Where the tilt and roll axes of a robot wrist cross, one part must join their shafts. From the crossing point, an 8 mm tilt shaft runs along y between uprights whose faces lie at ±14 mm and turns this part through a 3 mm pin along z; two roll stubs lie along x with flanges of 18 × 2 mm seated at x = −12.5 and 8.5 mm, each with a 5.98 mm pilot, 3.5 mm long, and four M2 screws on a 10 mm square, and the left one also has two 2 mm pins at z = ±6.8 mm that reach 4 mm past its seat. Room along x is −21 to 12.5 mm; the left stub brings up to 17 N m about x, the tilt shaft 4.4 N m about y, and two are built a year.

The two axes must cross squarely and the stubs must be in line. I mill a block of 26 × 26 × 21 mm from 6061-T6 and ream one 6 mm bore right through it, which pilots both stubs. The 8 mm bore for the tilt shaft crosses it in the middle, with the 3 mm pin's hole through the crossing.

Each flange sits in a recess of 18.6 mm, 2.5 mm deep. The M2 threads are 4.6 mm deep, and even their drill points stay about 1 mm clear of the tilt shaft's bore.

Roll torque goes through the two pins, not the screws: 17 / 0.0136 = 1250 N each. Over 2 × 4 mm of contact that is 156 MPa, within the alloy's yield of about 275. Only the left side has pin holes, since only that stub is driven.

CAD program (build123d, mm):

```python
"""Cross block."""

from functools import cache
from build123d import *

X, Y, Z = Vector(1, 0, 0), Vector(0, 1, 0), Vector(0, 0, 1)
SIDES = (-1, 1)
LEAD_IN = 0.3
CROSS_PIN = 2
PITCHES = {1.6: 0.35, 2: 0.4, 2.5: 0.45, 3: 0.5}
MF128 = (8, 12, 3.5, 9.2, 13.6, 0.8)
AXLE = MF128[0]
WRIST_PIN = 3
CROSS_LEFT, CROSS_RIGHT, CROSS_HALF_Y, CROSS_HALF_Z = -15, 11, 13, 10.5
STUB_RECESS = 2.5
STUB_RECESS_D = 18.6
STUB_PILOT = 6
STUB_SCREWS = [(a * 5, b * 5) for a in SIDES for b in SIDES]
STUB_DOWELS = [(s * 6.8, 0) for s in SIDES]


def frame(origin, z, x=None):
    return Location(Plane(origin, x_dir=x, z_dir=z))


def slab(xs, ys, zs, mode=Mode.ADD):
    """A box between two values on each axis."""
    with Locations((min(xs), min(ys), min(zs))):
        Box(*(abs(b - a) for a, b in (xs, ys, zs)), align=Align.MIN, mode=mode)


def bosses(points, along, d, length, mode=Mode.ADD):
    with Locations(*[frame(p, along) for p in points]):
        Cylinder(d / 2, length, align=(Align.CENTER, Align.CENTER, Align.MIN), mode=mode)


def bores(points, along, d, depth, lead=0):
    """Round holes from the points, with a lead-in chamfer at the mouth."""
    bosses(points, along, d, depth, Mode.SUBTRACT)
    if lead:
        with Locations(*[frame(p, along) for p in points]):
            Cone(d / 2 + lead, d / 2 - lead, 2 * lead, align=(Align.CENTER, Align.CENTER, Align.MIN), mode=Mode.SUBTRACT)


def tapped(points, along, d, depth):
    """Blind tapped holes; the drill goes three pitches deeper."""
    bores(points, along, d, depth)
    bores(points, along, d - PITCHES[d], depth + 3 * PITCHES[d])


STUB_SEATS = {-1: CROSS_LEFT + STUB_RECESS, 1: CROSS_RIGHT - STUB_RECESS}
STUB_THREAD = 4.6


@cache
def make_cross_block():
    with BuildPart() as block:
        slab((CROSS_LEFT, CROSS_RIGHT), (-CROSS_HALF_Y, CROSS_HALF_Y), (-CROSS_HALF_Z, CROSS_HALF_Z))
        bores([(0, -CROSS_HALF_Y, 0)], Y, AXLE, 2 * CROSS_HALF_Y, LEAD_IN)
        bores([(0, 0, CROSS_HALF_Z)], -Z, WRIST_PIN, 2 * CROSS_HALF_Z)
        for side, x in STUB_SEATS.items():
            bores([(x + side * STUB_RECESS, 0, 0)], -side * X, STUB_RECESS_D, STUB_RECESS, LEAD_IN)
            bores([(x, 0, 0)], -side * X, STUB_PILOT, abs(x), LEAD_IN)
            tapped([(x, y, z) for y, z in STUB_SCREWS], -side * X, 2, STUB_THREAD)
        bores([(STUB_SEATS[-1], y, z) for z, y in STUB_DOWELS], X, CROSS_PIN, STUB_THREAD)
    return block.part


result = make_cross_block()
```
